A laser scanner looks out through a slot round a robot. This piece is the slot's floor, and hides what is below and behind. Datum: robot's axis, front −y, heights from the floor, mm.

- M4 threads at height 218, radius 214.5, at ±24, ±51, ±63, ±117 and ±141° from the front.
- Outer panels: inside radius 228.5. A pane in front comes in to y = −217.7.
- Posts, 20 mm, at (±140, ±88); a 16 mm pipe at (114, 84).
- Cables rise near (±30, 92) to a deck at 280. Hide them up to 254, where an upper ring takes over.
- The scanner, 66 across, at (0, −150), scans at 241. On its plate, 100 wide and reaching back to y = −122, it drops 30 and leaves forward. A separate lid closes that way.
- No glare; some damp. 300 a year, without a steel mould.

The floor and the cable cover can be one skin, vacuum-formed from 3 mm black ABS over a raised tool, then trimmed and drilled. Black keeps glare down, but a smooth sheet would still mirror light that comes in low, so the sheet is bought with a matt grain and formed with that face up, away from the tool.

The floor lies on the threads at 218 mm and has ten 4.5 mm holes. Its rim is at radius 228.2, cut straight at y = −216 to stay 1.7 mm behind the pane.

Behind the middle rises an island, 200 × 130 mm and 33 mm high, up to 254. Its 8° sides let it off the tool. A slot of 96 × 32 mm in its roof lets the cables through. The island blocks the scanner's view straight back. Bare cables would do so too, and less steadily.

In front, a notch 120 mm wide runs back to y = −110. The scanner's plate has 10 mm on each side and 12 mm behind it. The scanner's round body reaches further back, to y = −117, and has 7 mm behind it.

Holes of 21 mm for the posts and 17 mm for the pipe let the liner drop over them without fitting.

The part in CadQuery (millimetres):

```python
"""Slot liner."""

import math
import cadquery as cq

WALL = 3  # thickness of the sheet
CLEAR = {3: 3.4, 4: 4.5, 5: 5.5, 6: 6.6}  # clearance holes


def sin(degrees):
    return math.sin(math.radians(degrees))


def cos(degrees):
    return math.cos(math.radians(degrees))


def polar(radius, bearing):
    return (radius * sin(bearing), -radius * cos(bearing))


def ring_of(radius, bearings):
    return [polar(radius, a) for a in bearings]


def both_sides(*bearings):
    return [side * a for a in bearings for side in (-1, 1)]


def fours(x, y):
    return [(i * x, j * y) for i in (-1, 1) for j in (-1, 1)]


POST_D, POST_X, POST_Y = 20, 140, 88
POSTS = fours(POST_X, POST_Y)
PIPE_AT = (114, 84)
PIPE_HOLE = 17
COVER_BLOCK_R = 214.5
SIDE_BLOCKS = (63, 117)
COVER_BLOCKS = {  # bearings of the threaded blocks inside each outer panel: first the low ones, not used here, then the high ones, which hold the liner
    "Front cover": (both_sides(10, 52), both_sides(24, 51)), "Left cover": [list(SIDE_BLOCKS)] * 2,
    "Right cover": [[-a for a in SIDE_BLOCKS]] * 2, "Rear cover": (both_sides(128, 170), both_sides(141))}
HIGH_BLOCKS = [a for rows in COVER_BLOCKS.values() for a in rows[1]]
LINER_R, LINER_Z = 228.2, 218
LINER_FRONT = 216  # the liner clears the window pane
ISLAND, ISLAND_Y, ISLAND_H, ISLAND_DRAFT = (200, 130), 92, 33, 8  # hides the cables
ISLAND_SLOT = (96, 32)
LINER_NOTCH = (120, -110)


def bores(points, d):
    """Upright holes, as one tool."""
    return cq.Workplane("XY").pushPoints(points).circle(d / 2).extrude(300)


def liner_body(inset):
    """All that lies under the liner's top face, or under its lower face."""
    floor = LINER_Z + WALL - inset
    shrink = inset * (1 - sin(ISLAND_DRAFT)) / cos(ISLAND_DRAFT)
    outline = (
        cq.Sketch()
        .rect(ISLAND[0] - 2 * shrink, ISLAND[1] - 2 * shrink)
        .vertices()
        .fillet(40 - shrink)
    )
    island = (
        cq.Workplane("XY", origin=(0, ISLAND_Y, floor))
        .placeSketch(outline)
        .extrude(ISLAND_H, taper=ISLAND_DRAFT)
    )
    island_foot = cq.selectors.BoxSelector(
        (-ISLAND[0] / 2 - 5, ISLAND_Y - ISLAND[1] / 2 - 5, floor - 1),
        (ISLAND[0] / 2 + 5, ISLAND_Y + ISLAND[1] / 2 + 5, floor + 1),
        boundingbox=True,
    )
    return (
        cq.Workplane("XY", origin=(0, 0, floor))
        .circle(LINER_R + 20)
        .extrude(-(15 - inset))
        .union(island)
        .faces(">Z")
        .edges()
        .fillet(8 - inset)
        .edges(island_foot)
        .fillet(3 + inset)
    )


def front_strip(wide, rear):
    """All of that width in front of that line."""
    return (
        cq.Workplane("XY", origin=(0, rear - LINER_R / 2, 0))
        .rect(wide, LINER_R)
        .extrude(300)
        .edges("|Z")
        .fillet(8)
    )


def liner_outline():
    front = cq.Workplane("XY", origin=(0, -LINER_FRONT - 20, 0)).rect(300, 40).extrude(300)
    return (
        cq.Workplane("XY")
        .circle(LINER_R)
        .extrude(300)
        .cut(front)
        .cut(front_strip(*LINER_NOTCH))
    )


LINER_SCREWS = ring_of(COVER_BLOCK_R, HIGH_BLOCKS)  # turned with a short key, through the lidar's slot; the first two hold the lid as well
LINER_POST_HOLE = POST_D + 1

island_slot = cq.Workplane("XY", origin=(0, ISLAND_Y, 0)).slot2D(*ISLAND_SLOT).extrude(300)

result = (
    liner_body(0)
    .cut(liner_body(WALL))
    .intersect(liner_outline())
    .cut(island_slot)
    .cut(bores(POSTS, LINER_POST_HOLE))
    .cut(bores(LINER_SCREWS, CLEAR[4]))
    .cut(bores([PIPE_AT], PIPE_HOLE))
)
```
